Water must not follow the cable into an outdoor plug (IP67). This piece seals any round sheath from 6 to 15 mm, and the electrician may adapt it by hand, once.

Datum: a shoulder inside the plug's neck, z toward the cable.

- Shoulder: flat from Ø20.6 to Ø28, in a recess 1.5 mm deep.
- A clamp ring with bore Ø24.4 is pressed down onto the recess's rim.
- From that ring eight fingers surround the seal. The room inside them is Ø23.8 at z 8.5, Ø21.2 at z 16 and Ø21 at z 26.2, where claws begin.
- When the gland is tightened the fingers bend inward, most at their tips, and must be free to close on a 6 mm cable. Slackened, the seal must reopen.
- Quantity: 50,000 a year.

EPDM stands weather and springs back. At 50 Shore A it is soft enough for the fingers to push onto the sheath. Compression moulding suits a thick, round rubber part, and the parting can stay off the sealing bore.

There are two seals in one piece. The foot, Ø27.2 and 2 mm thick, sits in the 1.5 mm recess, so the clamp ring squeezes it by a quarter and closes the path round the outside. The cuff, with its straight bore from z 20.5 to 26, is pressed on the cable where the fingers move most. A skirt about 1.8 mm thick joins them and bends easily.

The cuff's bore is 14.5 mm, so a 15 mm cable stretches it by 3 percent. Closing that bore to 6 mm would ask too much of the rubber. An inner ring with a 10 mm bore therefore hangs on a 0.8 mm web, and is torn out for cables over 10 mm.

The part in CadQuery (millimetres):

```python
"""Cable seal."""

import cadquery as cq

LEDGE_R = 10.3
SEAL_R, SEAL_END_R, SEAL_BORE_R, SEAL_L, FOOT_R, FOOT_T = 12.1, 10.5, 7.25, 26, 13.6, 2
SKIRT_R, SKIRT_END, CUFF_AT = 11.8, 8.5, 16  # a thin skirt carries the cuff that seals
TEAR_R, TEAR_BORE_R, TEAR_L, TEAR_WEB = 6.25, 5, 5, 0.8  # torn out for cables over 10

ring = SEAL_L - TEAR_L
profile = (
    cq.Sketch()
    .polygon([
        (LEDGE_R, 0), (FOOT_R, 0), (FOOT_R, FOOT_T), (SEAL_R, FOOT_T), (SKIRT_R, SKIRT_END), (SEAL_END_R, CUFF_AT),
        (SEAL_END_R, SEAL_L), (SEAL_BORE_R, SEAL_L), (SEAL_BORE_R, ring + TEAR_WEB), (TEAR_R, ring + TEAR_WEB),
        (TEAR_R, SEAL_L), (TEAR_BORE_R, SEAL_L), (TEAR_BORE_R, ring), (SEAL_BORE_R, ring),
        (SEAL_BORE_R, ring - 0.5), (LEDGE_R - 0.3, SKIRT_END), (LEDGE_R, 0),
    ])
    .vertices(">Y")
    .fillet(0.5)
    .reset()
    .vertices(cq.selectors.NearestToPointSelector((LEDGE_R - 0.3, SKIRT_END, 0)))
    .fillet(2)
    .reset()
)

result = cq.Workplane("XZ").placeSketch(profile).revolve(360, (0, 0, 0), (0, 1, 0))
```
